Four hobby servos in a walking robot lie on their sides on flat plastic plates, each held by its two lugs. One mount per lug makes eight a year.

Datum: the corner where the lug's face meets the plate.
- The lug stands upright, with 4.5 mm holes 5 and 15 mm above the plate. M3 screws with 5.6 mm heads go through one or both.
- In the plate, measured from the lug's face: a 2 mm locating dowel at 5.5 mm, standing 2 mm proud, and 2.9 mm tapping screws with 5.5 mm heads at 10 and 16 mm.
- The servo's case is 4 mm to one side of the line of holes; a bracket can be 4 mm to the other side.
- Load: about 25 N lifting the lug in walking, and about 150 N if the servo stalls at the end of its range. Downward, the case rests on the plate.

This is an angle: a leaf against the lug and a base on the plate. The room is 8 mm wide, so I make it 7 mm and keep 0.5 mm on each side.

For eight pieces I mill it from acetal, which cuts crisply and is stiff and tough for a plastic. The leaf is 20 mm high and 2.5 mm thick. The base is 20 mm long and 2 mm thick, flush with the dowel. The root has a 1 mm radius.

Lifting bends the base between the leaf and the first screw's head, over 4.75 mm. If the lug keeps the leaf upright, the stress in walking is 25 x 4.75 / 2 over 7 x 2² / 6, or 13 MPa. Acetal yields at about 65 MPa. A stall at the end of the range would give 76 MPa and bend the base, which I accept as a fault to be repaired with a new mount.

All screw holes are 3.3 mm. The lower lug hole sits at 5.6 mm instead of 5, within the lug's wide hole, to keep the screw's head off the root. The dowel hole is a 2.3 mm slip fit with a lead-in underneath.

The model, in FreeCAD:

```python
"""Servo mount. An angle: the lug lies against x = 0, the base on y = 0."""

import FreeCAD as App
import Part
from FreeCAD import Vector

LEAD_IN = 0.3  # at the mouth of a hole
DOWEL_SLIP = 2.3
SERVO_W = 20
LUG_PITCH = (48, 10)
ROLL_SERVO_RISE = SERVO_W / 2
MOUNT_W, MOUNT_L, MOUNT_H, MOUNT_LEAF, MOUNT_BASE, MOUNT_ROOT = 7, 20, 20, 2.5, 2, 1
MOUNT_FEET, MOUNT_PIN, MOUNT_HOLE, MOUNT_LIFT = (10, 16), 5.5, 3.3, 0.6  # the lower screw sits high in its lug, so that its head clears the root
MOUNT_OUTLINE = [(0, 0), (MOUNT_L, 0), (MOUNT_L, MOUNT_BASE), (MOUNT_LEAF, MOUNT_BASE), (MOUNT_LEAF, MOUNT_H), (0, MOUNT_H)]
MOUNT_LUG_HOLES = [ROLL_SERVO_RISE - LUG_PITCH[1] / 2 + MOUNT_LIFT, ROLL_SERVO_RISE + LUG_PITCH[1] / 2]

X, Y = Vector(1, 0, 0), Vector(0, 1, 0)

section = Part.makePolygon([Vector(x, y, -MOUNT_W / 2) for x, y in MOUNT_OUTLINE + MOUNT_OUTLINE[:1]])
mount = Part.Face(section).extrude(Vector(0, 0, MOUNT_W))
root = [e for e in mount.Edges if e.CenterOfMass.distanceToPoint(Vector(MOUNT_LEAF, MOUNT_BASE, 0)) < 1e-4]
mount = mount.makeFillet(MOUNT_ROOT, root)

holes = [Part.makeCylinder(MOUNT_HOLE / 2, MOUNT_LEAF, Vector(0, y, 0), X) for y in MOUNT_LUG_HOLES]
holes += [Part.makeCylinder(MOUNT_HOLE / 2, MOUNT_BASE, Vector(x, 0, 0), Y) for x in MOUNT_FEET]
holes.append(Part.makeCylinder(DOWEL_SLIP / 2, MOUNT_BASE, Vector(MOUNT_PIN, 0, 0), Y))
holes.append(Part.makeCone(DOWEL_SLIP / 2 + LEAD_IN, DOWEL_SLIP / 2, LEAD_IN, Vector(MOUNT_PIN, 0, 0), Y))
for hole in holes:
    mount = mount.cut(hole)

result = mount.removeSplitter()
Part.show(result)
```
